Inside a robot's wrist, a short shaft with a gear at each end turns at up to 7,050 rpm. Its two bearings need a carrier that goes into the aluminium wrist bracket as one unit with the shaft. Distances are along the shaft, from the point where its bevel gears' axes meet.

- Bracket: bore 22 mm up to 38.5 mm, its wall beginning at 25 to 27 mm, where the round gear room ends, then a recess 25.5 mm across up to the joint face at 40 mm. It is loaded from that face.
- Bearings: two, 8 × 16 × 5 mm, as far apart as the gears allow. The gears end at 20 mm and begin at 40.5 mm.
- Shaft between the bearings: 8 mm.
- Gear forces stay under 100 N.
- Semi-fluid grease all round.
- One in each robot, 400 a year.

With 20.5 mm between the gears, the carrier can be 20 mm long and hold a bearing flush in each end. Their middles are then 15 mm apart, and each stands close behind its gear. The bevel gear's teeth, about 8.5 mm from the datum, still overhang the nearer bearing's middle by 14 mm, so that bearing carries up to 100 × (15 + 14) / 15 = 193 N. Its dynamic rating is some 1.2 kN, which gives (1,200 / 193)³ = 240 million turns, or 570 hours at top speed under the full force. That force comes only in bursts. The motor's rated torque puts some 40 N on the teeth and 77 N on the bearing, which gives (1,200 / 77)³ = 3,800 million turns, or some 8,900 hours at top speed.

I turn it from C45. Steel keeps the bearing seats true in a wall of only 3 mm, even at the inner end, which stands free in the gear room.

Outside it measures 21.97 mm, which leaves 0.03 mm in the bracket's bore for retaining compound. The seats are 16.03 mm, for the same reason: the outer rings are bonded, and no press fit squeezes such small bearings. Between them the bore narrows to 13 mm, a shoulder that stops each outer ring and stays well clear of the shaft.

A collar, 25 mm across and 1.5 mm thick, lands in the recess. It sets the depth, and with it the mesh of the bevel gears.

The part in FreeCAD (millimetres):

```python
"""Bearing cartridge."""

import FreeCAD as App
import Part
from FreeCAD import Vector

BOND = 0.03  # play for retaining compound


def spun(outside, inside):
    """A body of revolution from its outer and inner contour, each as (diameter, height) from the bottom up."""
    points = [Vector(d / 2, 0, h) for d, h in outside + inside[::-1]]
    section = Part.makePolygon(points + points[:1])
    return Part.Face(section).revolve(Vector(0, 0, 0), Vector(0, 0, 1), 360)


def shaft(start, *steps, edge):
    """A stepped contour from (diameter, to height), with a lead-in on each edge that stands out."""
    points = []
    for k, (d, end) in enumerate(steps):
        lead = [not 0 <= j < len(steps) or (d - steps[j][0]) / edge > 2 for j in (k - 1, k + 1)]
        points += [(d - 2 * edge, start), (d, start + abs(edge))] if lead[0] else [(d, start)]
        points += [(d, end - abs(edge)), (d - 2 * edge, end)] if lead[1] else [(d, end)]
        start = end
    return points


def bore(start, *steps, edge):
    return shaft(start, *steps, edge=-edge)


WRIST_JOINT = 40
SMALL_BEARING = (8, 16, 5)
BEARING_SEAT = SMALL_BEARING[1] + BOND
CARTRIDGE_SEAT = 22
CARTRIDGE_COLLAR = (25, 1.5)
MITRE_BACK = 20
CARTRIDGE = (  # a bearing close behind each of the pinion shaft's two gears
    shaft(MITRE_BACK, (CARTRIDGE_SEAT - BOND, WRIST_JOINT - CARTRIDGE_COLLAR[1]), (CARTRIDGE_COLLAR[0], WRIST_JOINT), edge=0.3),
    bore(MITRE_BACK, (BEARING_SEAT, MITRE_BACK + 5), (13, WRIST_JOINT - 5), (BEARING_SEAT, WRIST_JOINT), edge=0.3),
)

cartridge = spun(*CARTRIDGE)

result = cartridge
Part.show(result)
```
